A camera and a lamp sit on a U-shaped carrier that tilts through 180 degrees inside a dry, sealed housing. One of these stub axles stands on each arm of the carrier. Measure everything outward from the arm's outer face.

The arm is 2 mm sheet with a 6.1 mm hole on the axis and two clearance holes for M3, each 7.5 mm from it. The screws come from inside the carrier.

A plain flanged bush with a bore of 6.04 mm carries the axle. Its flange starts at 3.4 mm and its support ends at 8.2 mm.

Beyond that, one axle turns a potentiometer with a D-shaped 6 mm bore, its flat 2.4 mm from the axis, from 9.5 to 15.5 mm. The other takes a belt pulley with a 6 mm bore from 12.4 mm on, held by a set screw 3 mm further out. Peak torque is 0.6 N m.

The housing's end wall is 22 mm away at the potentiometer and 34 mm at the pulley, and can come 1.6 mm closer under pressure. We need 300 a year, all alike.

One shape has to serve both arms, so each axle carries the D that the potentiometer needs, and the pulley's set screw uses the same flat.

It is turned from 316 bar: a 22 mm flange, 3 mm thick, with a 5.96 mm journal. A 2 mm stub behind the flange enters the arm's hole and centres the axle. Two M3 threads through the flange take the screws from inside. At 0.6 N m each carries 0.6 / 0.015 = 40 N.

The flange ends at 3 mm and leaves 0.4 mm to the bush. The journal runs 0.08 mm loose in its bore.

The flat lies 2.4 mm from the axis and starts at 9 mm, just outside the bush's support, so the bush runs on a full round.

The axle ends at 19.5 mm. That gives the pulley 7.1 mm of seat and stays 2.5 mm short of the nearer end wall, of which pressure can take 1.6.

The model, in FreeCAD:

```python
"""Tilt axle."""

import FreeCAD as App
import Part
from FreeCAD import Vector

CARRIER_T = 2
AXLE_D, AXLE_L, AXLE_FLANGE, AXLE_FLANGE_T, AXLE_SCREW, AXLE_FLAT, AXLE_FLAT_L = 6, 16.5, 22, 3, 7.5, 2.4, 10.5
SIDES = (1, -1)


def sink(shape, d, depth, places):
    """A flat-bottomed hole down from the places at hand."""
    return shape.cut([Part.makeCylinder(d / 2, depth, p - Vector(0, 0, depth)) for p in places])


r, end = AXLE_D / 2 - 0.02, AXLE_FLANGE_T + AXLE_L
axle = Part.makeCone(r - 0.3, r, 0.3, Vector(0, 0, -CARRIER_T)).multiFuse([
    Part.makeCylinder(r, end - 0.5 - (0.3 - CARRIER_T), Vector(0, 0, 0.3 - CARRIER_T)),
    Part.makeCylinder(AXLE_FLANGE / 2, AXLE_FLANGE_T),
    Part.makeCone(r, r - 0.5, 0.5, Vector(0, 0, end - 0.5)),
]).removeSplitter()
axle = axle.cut(Part.makeBox(AXLE_D, AXLE_D, AXLE_FLAT_L, Vector(-AXLE_D / 2, AXLE_FLAT, end - AXLE_FLAT_L)))
axle = sink(axle, 3, AXLE_FLANGE_T, [Vector(s * AXLE_SCREW, 0, AXLE_FLANGE_T) for s in SIDES])

result = axle.removeSplitter()
Part.show(result)
```
